The outer, sliding section of a torch arm slips over a bar 29.6 mm wide and 14.6 mm high. Distances run from this section's inner end. The bar reaches 77 mm in as normally set, 47 mm when drawn fully out and 128 mm when pushed home. An M5 wing screw from above locks into a groove in the bar, and side play must be adjustable. A slide mount bolts to the rear side with two M6 studs at 100 and 122 mm, and nothing may stand into the bar's way. Slides, torch and cable weigh 3.1 kg, centred about 185 mm out. All of it overhangs the carriage, so grams count. Make 300 a year.

Box tube already has the shape, so the boom is 40 × 25 mm tube of 6063-T6 with 5 mm walls, sawn to 132 mm. The bore is 30 × 15 mm, which gives the bar 0.4 mm of play each way. The walls are thick enough for M5 threads.

Drawn fully out, 47 mm of bar is left inside. The load sits 138 mm beyond the bar's end, so the inner end presses on the bar with 30.4 × 138 / 47 = 89 N, which is little.

The wing screw's thread is 19 mm from the inner end. Two more M5 threads in the rear wall, at 7 and 38 mm, take set screws that push the bar against the opposite wall. Both still act on the bar at full reach.

Two 6 mm holes take the mount's studs from inside, with flush heads. The front wall has a window, 62 × 7 mm.

The part in build123d (millimetres):

```python
"""Boom. z runs along it to its outer end, where z = 0; x is up, and -y is the rear side.

The constants give places along it from the carriage's middle: the inner end is at 243, which is z = -132.
"""

import math
from build123d import *

TUBE_W = 40
TUBE_H = 25
TUBE_WALL = 5
GIB_X = (250, 281)
BOOM_X = (243, 375)
BOOM_SCREW_X = 262
BOOM_WINDOW = (304, 366, 7)
BOOM_BOLTS = (343, 365)
UP = (0, 0, 1)
RIGHT = (1, 0, 0)
FRONT = (0, -1, 0)
CUT = Mode.SUBTRACT


def at(point, z=UP, x=None):
    """A place whose z axis points the given way."""
    return Location(Plane(point, x_dir=x, z_dir=z))


def slot(start, end, width, mode=CUT):
    with Locations(((start[0] + end[0]) / 2, (start[1] + end[1]) / 2)):
        SlotCenterToCenter(math.dist(start, end), width, math.degrees(math.atan2(end[1] - start[1], end[0] - start[0])), mode=mode)


def rod(d, start, end, mode=Mode.ADD):
    with Locations((0, 0, (start + end) / 2)):
        Cylinder(d / 2, abs(end - start), mode=mode)


def bore(d, depth):
    rod(d, 0, -depth, CUT)


def box_tube(length):
    with BuildSketch() as section:
        RectangleRounded(TUBE_H, TUBE_W, 1)
        Rectangle(TUBE_H - 2 * TUBE_WALL, TUBE_W - 2 * TUBE_WALL, mode=CUT)
    extrude(section.sketch, amount=-length)


outer = BOOM_X[1]
with BuildPart() as boom:
    box_tube(outer - BOOM_X[0])
    with Locations(at((TUBE_H / 2, 0, BOOM_SCREW_X - outer), RIGHT)):
        bore(5, TUBE_WALL)
    with Locations(*[at((0, -TUBE_W / 2, x - outer), FRONT) for x in BOOM_BOLTS]):
        bore(6, TUBE_WALL)
    with Locations(*[at((0, -TUBE_W / 2, x - outer), FRONT) for x in GIB_X]):
        bore(5, TUBE_WALL)
    with BuildSketch(Plane.XZ.offset(-TUBE_W / 2)):
        slot((2, BOOM_WINDOW[0] - outer + BOOM_WINDOW[2] / 2), (2, BOOM_WINDOW[1] - outer - BOOM_WINDOW[2] / 2), BOOM_WINDOW[2], Mode.ADD)
    extrude(amount=TUBE_WALL, mode=CUT)

result = boom.part
```
